Lid of a drive tray. It presses soft pads onto the drive, and the owner removes it by hand with one key. Sizes in mm: x from the body's open end, depth below the body's top face, with which it lies flush.

- Opening: x 3.2–110, 24.4 wide at the top, 24.0 at its floor, 5.65 deep.
- Bridge over x 0–3.2, underside 1.2 deep. Ledges behind it to x 7, 2.6 deep.
- Screw: M2.5 at x 112, head 4.6 × 1.1, sunk flush. Its conical seat is 1.71 deep, 6.3 across, with 45° walls.
- Recess for the rear end: 11.5 wide, 0.75 deep, to x 116.5.
- Card: up to 22.15 wide.
- Moving hooks from x 106.4, 3.1 deep and below.
- Pad to be placed by hand: 16 wide, ending x 107.5.
- Pads push up 36 N, at worst 90 N, along its length; it may bow 0.35.
- 50,000 a year.

The bow decides the shape. A flat 0.61 mm sheet has a second moment of only 0.45 mm⁴; flanges 5 mm deep raise it to 33 mm⁴. In stainless 304 the worst case is then 5 × 90 × 109³ / (384 × 193,000 × 33) = 0.24 mm. Aluminium of the same section would bow about 0.65 mm.

The flanges stand 22.6 mm apart inside, clear of the card. They are deep only from x 10.5 to 103, between the ledges and the moving hooks. In front they run on as tongues to x 1.3, which hook 1.9 mm under the bridge, so one screw is enough.

That screw sits in a 45° dish in an 11 mm tab. The dish bears on its seat while the tab clears the recess, so the lid's height does not depend on torque.

A progressive die makes it in one thickness, with inside bends of 0.61 mm. Two half-sheared pips at x 108.2 show where the pad ends.

The model, in OpenSCAD:

```openscad
// Cover.

$fn = 96;
eps = 0.01;

FRAME_L = 116.5;
FRAME_H = 7.8;
BRIDGE_L = 3.2;
WINDOW_END = 110;
LEDGE_Z = 5.2;  // the ledges' height above the body's underside
SHEET = 0.61;
BEND_R = 0.61;
SEAM = 0.25;
FRONT_SEAM = 0.15;  // play between cover and bridge
COVER_X0 = BRIDGE_L + FRONT_SEAM;
COVER_X1 = WINDOW_END - SEAM;
COVER_Y = 11.9;
// the flanges are deep between the ledges and the moving hooks
FLANGE_X0 = 10.5;
FLANGE_X1 = 103;
FLANGE_H = 5;
FLANGE_R = 0.4;
// they run on under the bridge as tongues
TONGUE_X = 1.3;
TONGUE_H = FRAME_H - LEDGE_Z - 0.15;
SLOPE_L = FLANGE_H - TONGUE_H;
FLANGE_EDGE = [
    [TONGUE_X, BEND_R + SHEET], [TONGUE_X, TONGUE_H], [FLANGE_X0 - SLOPE_L, TONGUE_H],
    [FLANGE_X0, FLANGE_H], [FLANGE_X1, FLANGE_H], [FLANGE_X1 + SLOPE_L, TONGUE_H]
];
TAB_W = 11;
TAB_R = 0.8;
TAB_ROOT_R = 1.2;
SCREW_X = 112;
DISH_D = 5.8;
DISH_H = 1.1;
DISH_HOLE = 2.9;
DISH_R = SHEET / 2;  // fillets at the dish's rim and floor
PIP_X = 108.2;
PIP_Y = 8.6;
PIP_D = 1.2;
PIP_H = 0.3;

function arc(center, r, from, to) =
    let (steps = ceil($fn * abs(to - from) / 360))
    [for (i = [0:steps])
        let (a = from + (to - from) * i / steps)
        center + r * [cos(a), sin(a)]];

// Section with rounded upper corners
module arch(half_width, bottom, top, r) {
    hull() {
        for (side = [-1, 1])
            translate([side * (half_width - r), top - r]) circle(r);
        translate([-half_width, bottom]) square([2 * half_width, top - r - bottom]);
    }
}

module channel() {
    translate([COVER_X0, 0, 0])
        rotate([90, 0, 90])
            linear_extrude(COVER_X1 - COVER_X0)
                difference() {
                    arch(COVER_Y, -TONGUE_H, 0, BEND_R + SHEET);
                    arch(COVER_Y - SHEET, -TONGUE_H - eps, -SHEET, BEND_R);
                }
}

module flange() {
    run_out = COVER_X1 + 1;  // cut off square at the cover's end
    rotate([90, 0, 0])
        linear_extrude(SHEET)
            intersection() {
                offset(r = FLANGE_R) offset(r = -2 * FLANGE_R) offset(delta = FLANGE_R)
                    polygon(concat(
                        [for (p = FLANGE_EDGE) [p[0], -p[1]]],
                        [[run_out, -TONGUE_H], [run_out, -BEND_R - SHEET]]
                    ));
                translate([0, -2 * FLANGE_H]) square([COVER_X1, 2 * FLANGE_H]);
            }
}

module tab() {
    root_x = COVER_X1 + TAB_ROOT_R;
    root_y = TAB_W / 2 + TAB_ROOT_R;
    corner_x = FRAME_L - TAB_R;
    corner_y = TAB_W / 2 - TAB_R;
    translate([0, 0, -SHEET])
        linear_extrude(SHEET)
            polygon(concat(
                [[PIP_X, -root_y]],
                arc([root_x, -root_y], TAB_ROOT_R, 180, 90),
                arc([corner_x, -corner_y], TAB_R, -90, 0),
                arc([corner_x, corner_y], TAB_R, 0, 90),
                arc([root_x, root_y], TAB_ROOT_R, 270, 180),
                [[PIP_X, root_y]]
            ));
}

// Underside of the dish, run up into the sheet
module dish_body() {
    rim_r = DISH_D / 2 + DISH_H;
    rotate_extrude()
        polygon([
            [0, -SHEET - DISH_H], [DISH_D / 2, -SHEET - DISH_H],
            [rim_r, -SHEET], [rim_r, -SHEET / 2], [0, -SHEET / 2]
        ]);
}

// Hollow of the dish, with its 45 degree wall blended into floor and rim
module dish_hollow() {
    t = DISH_R * tan(22.5);
    floor_r = DISH_D / 2 - t;
    rim_r = DISH_D / 2 + DISH_H + t;
    rotate_extrude()
        polygon(concat(
            [[0, -DISH_H]],
            arc([floor_r, DISH_R - DISH_H], DISH_R, 270, 315),
            arc([rim_r, -DISH_R], DISH_R, 135, 90),
            [[rim_r, eps], [0, eps]]
        ));
}

difference() {
    union() {
        // Channel
        channel();

        // Flanges that stiffen it against the pads, with tongues that hook under the bridge
        for (y = [COVER_Y, SHEET - COVER_Y])
            translate([0, y, 0]) flange();

        // Tab
        tab();

        // Dished screw seat
        translate([SCREW_X, 0, 0]) dish_body();

        // Half-sheared pips, which mark the pad's end
        for (y = [-PIP_Y, PIP_Y])
            translate([PIP_X, y, -SHEET - PIP_H])
                cylinder(d = PIP_D, h = SHEET);
    }

    // Dished screw seat
    translate([SCREW_X, 0, 0]) {
        dish_hollow();
        translate([0, 0, -2 * (SHEET + DISH_H)])
            cylinder(d = DISH_HOLE, h = 2 * (SHEET + DISH_H) + eps);
    }

    // Half-sheared pips
    for (y = [-PIP_Y, PIP_Y])
        translate([PIP_X, y, -PIP_H])
            cylinder(d = PIP_D, h = PIP_H + eps);
}
```
